Six posts carry the equipment cabinet of a mobile robot above its chassis, across an open slot through which laser scanners look out. Each stands on an 8 mm steel chassis plate. Its top face, 130 mm higher, carries a 3 mm and a 10 mm aluminium plate with the cabinet above. An M10 bolt comes down through these on the post's axis and reaches 21 mm below the top face.

Worst load on one post is 0.8 kN down or 0.5 kN up, with 200 N sideways at the top. A sheet liner passes 21 mm from the axis, and neither the post nor its joint to the chassis may touch it. The slot is indoors, open to dust. We need 600 a year.

The post is a plain round column, 30 mm in diameter and 130 long, turned from bright S235 bar. S235 lets it be welded straight to the steel chassis plate, so the foot needs no flange or screws. With a 4 mm weld fillet the foot reaches 19 mm from the axis, which leaves 2 to the liner.

Bending is small: 200 N × 130 mm over a section modulus of 2,650 mm³ is 10 MPa. The diameter also leaves 10 mm of wall round the M10 thread. That thread is 26 deep, so the bolt's 21 mm of engagement can't bottom, and the core hole runs 4.5 further for the tap.

The top edge has a 1 mm chamfer. The lower edge stays sharp, to sit flat on the plate for welding. Both ends are faced, because the six lengths together set how level the cabinet stands.

The model, in CadQuery:

```python
"""Post."""

import cadquery as cq

SLOT_Z = 178
HOOD_T = 3
TOP_PLATE_Z = 311
POST_D = 30
POST_H = TOP_PLATE_Z - HOOD_T - SLOT_Z
PITCH = {3: 0.5, 4: 0.7, 5: 0.8, 6: 1, 8: 1.25, 10: 1.5}


def tapped(part, m, depth):
    """Cuts a blind thread into the top of the part. A blind thread has its core hole three pitches deeper."""
    pitch = PITCH[m]
    return part.faces(">Z").workplane().cboreHole(m - pitch, m, depth, depth + 3 * pitch)


def make_post():
    post = cq.Workplane("XY").circle(POST_D / 2).extrude(POST_H).faces(">Z").edges().chamfer(1)
    return tapped(post, 10, 26)


result = make_post()
```
